Inside a fire nozzle, a baffle on a central stem spreads the water, and this part holds the stem in the 50 mm waterway where the nozzle meets its elbow. From the joint face, the nozzle has a recess 4 deep, 64.8 across for the first 2 and 58 below that, and the elbow one 58.2 across and 2.2 deep; the part should also centre the two on each other, and a face O-ring of 58 bore lies round it. The stem is 16 across with an M10 stud, held by a nut 16 mm across flats. At 16 bar the water pulls the stem forward with up to 3.1 kN, while 1,500 L/min must pass. 30 a year.

The part is a wheel with a hub, three arms and a rim. It is turned from 17-4PH stainless bar in condition H1150, which needs no coating in fast water, and its three windows are milled.

The 6 mm thickness reaches the floor of the nozzle's recess and stands 2 mm into the elbow's. At 58.06 across it presses into the nozzle and slips into the elbow, so it centres both and backs the O-ring.

The hub is 20 across, enough for the nut's corners, with a 10.2 hole. The arms are 5 wide. Fillets of 4.5 leave about 5.5 mm of each arm at that width. The rim rests on the floor of the nozzle's recess, 25 mm from the axis, but has 0.2 mm free behind it in the elbow, so only its own stiffness and the press fit keep it from tilting. Without their help, 1,030 N an arm acts 12.3 mm from the end of the hub's fillets and bends the 5 x 6 section to about 420 MPa, twice the 205 MPa at which 304 yields.

In 304, the arms might therefore bend for good at 16 bar. 17-4PH in condition H1150 yields at 725 MPa, 1.7 times that stress. The bar is bought in this condition, so the part needs no heat treatment after milling.

The price is flow area: about 1,230 mm² remain, and the water passes at some 20 m/s. Thinner arms would gain little, since the hub takes more.

The model, in CadQuery:

```python
"""Spider. Holds the baffle, straightens the flow and centres the nozzle on the elbow.
z = 0 is its face in the elbow, 2 behind the joint face; Z points into the nozzle.
Of 17-4PH stainless, condition H1150: in 304 the arms might yield at 16 bar"""

import cadquery as cq

WATERWAY = 50
SPIDER = (58, 6)

d, thick = SPIDER[0] + 0.06, SPIDER[1]
spider = (
    cq.Workplane("XY")
    .circle(d / 2)
    .extrude(thick)
    .edges("%CIRCLE")
    .chamfer(0.5)
    .faces(">Z")
    .workplane()
    .hole(10.2)
)

arms = (
    cq.Workplane("XY")
    .polarArray(WATERWAY / 4, 0, 360, 3)
    .box(WATERWAY / 2 + 2, 5, thick, centered=(True, True, False))
)
windows = (
    cq.Workplane("XY")
    .circle(WATERWAY / 2 - 1)
    .circle(10)
    .extrude(thick)
    .cut(arms)
    .edges("|Z")
    .fillet(4.5)
    .rotate((0, 0, 0), (0, 0, 1), 90)
)

result = spider.cut(windows)
```
